Under the drum of our cooker a drip tray and a strainer slide in from the front, and I need what carries them along each side of the bay. The bay is 750 mm wide and 1050 mm deep; the pans are 742 mm wide. Their side walls rise up to 46 mm.

Heights from the ground: the bay floor's highest point, at the front, is 150 mm, and the pans' undersides should run within a few millimetres of that. A plastic glide strip, 2 mm thick and 25 mm high, will be stuck on from 160 to 185 mm to guide the pans sideways.

Water runs down the bay walls and must end up in the pans, not beside them. Count on 30 kg in all for pan, serving dish and food, half on each side. Everything gets hosed. 400 pieces a year.

Each side has (750 - 742) / 2 = 4 mm. The glide strip takes 2, so guide and play share the other 2. With 1.2 mm sheet there is 0.8 mm of play; 1.5 mm would leave only 0.5.

One bent channel does both jobs. At the bottom a runner, 22 mm wide, carries the pan at 152.2 mm, and its underside stays 1 mm above the floor's highest point. At the top, 205 mm up, a ledge slopes 10 mm down over 22 mm. It reaches well past the pan's side wall, so water from the bay wall drips inside. Under it a 46 mm side wall still has 3 mm of room.

Half of 30 kg is about 150 N. Even if it all sat on the runner's edge along a 700 mm pan, the bend would see 20 MPa.

It is 304, laser-cut, bent and welded to the wall. The top bend has an outside radius of 2.4 mm, which leaves a groove against the wall. Between stitch welds, water would run through it and down behind the guide, beside the pan. So the groove must be closed along the whole length: stitch welds will do if it is then filled with food-grade silicone, flush with the top of the bend. At 1048 mm it stops 1 mm short of each end of the bay.

The part in FreeCAD (millimetres):

```python
"""Tray guide. Runner below, drip ledge above; x = 0 on the bay wall."""

import math
import FreeCAD as App
import Part
from FreeCAD import Vector

SKIN = 1.2
BAY_DEPTH = 1050
SILL = 150
GUIDE_Z, LEDGE_Z, LEDGE_W, LEDGE_DROP = SILL + 1, 205, 22, 10
Z = Vector(0, 0, 1)


def rounded(points, radii):
    """Lines through the points, with an arc of its radius at each corner."""
    edges, last = [], points[0]
    for a, b, c, radius in zip(points, points[1:], points[2:], radii):
        u, v = (b - a).normalize(), (c - b).normalize()
        half = u.getAngle(v) / 2
        back = radius * math.tan(half)
        start, end = b - u * back, b + v * back
        middle = b + (v - u).normalize() * (radius / math.cos(half) - radius)
        if (start - last).Length > 1e-6:
            edges.append(Part.LineSegment(last, start).toShape())
        edges.append(Part.Arc(start, middle, end).toShape())
        last = end
    if (points[-1] - last).Length > 1e-6:
        edges.append(Part.LineSegment(last, points[-1]).toShape())
    return edges


def fold_radii(points, t, radii):
    """The radii on the face through the points: the inside radius, or one thickness more round the outside of a bend."""
    ways = [b - a for a, b in zip(points, points[1:])]
    return [r + t * (u.cross(v).z > 0) for u, v, r in zip(ways, ways[1:], radii)]


def folded(points, t, radii=None):
    """Section of a bent sheet: the points lie on one face, with the metal to their left. Inside radii are t unless given."""
    radii = radii or [t] * (len(points) - 2)
    points = [Vector(*p) for p in points]
    normals = [Z.cross(b - a).normalize() for a, b in zip(points, points[1:])]
    far = [p + (m + n) * (t / (1 + m.dot(n))) for p, m, n in zip(points, normals[:1] + normals, normals + normals[-1:])]
    near = fold_radii(points, t, radii)
    first, last = [Part.LineSegment(points[k], far[k]).toShape() for k in (0, -1)]
    back = rounded(far[::-1], [2 * r + t - n for r, n in zip(radii, near)][::-1])
    return Part.Face(Part.Wire(rounded(points, near) + [last] + back + [first]))


section = folded([(LEDGE_W, LEDGE_Z - LEDGE_DROP), (0, LEDGE_Z), (0, GUIDE_Z), (LEDGE_W, GUIDE_Z)], SKIN)
section.Placement = App.Placement(Vector(0, -(BAY_DEPTH / 2 - 1), 0), App.Rotation(Vector(1, 0, 0), 90))

result = section.extrude(Vector(0, BAY_DEPTH - 2, 0))
Part.show(result)
```
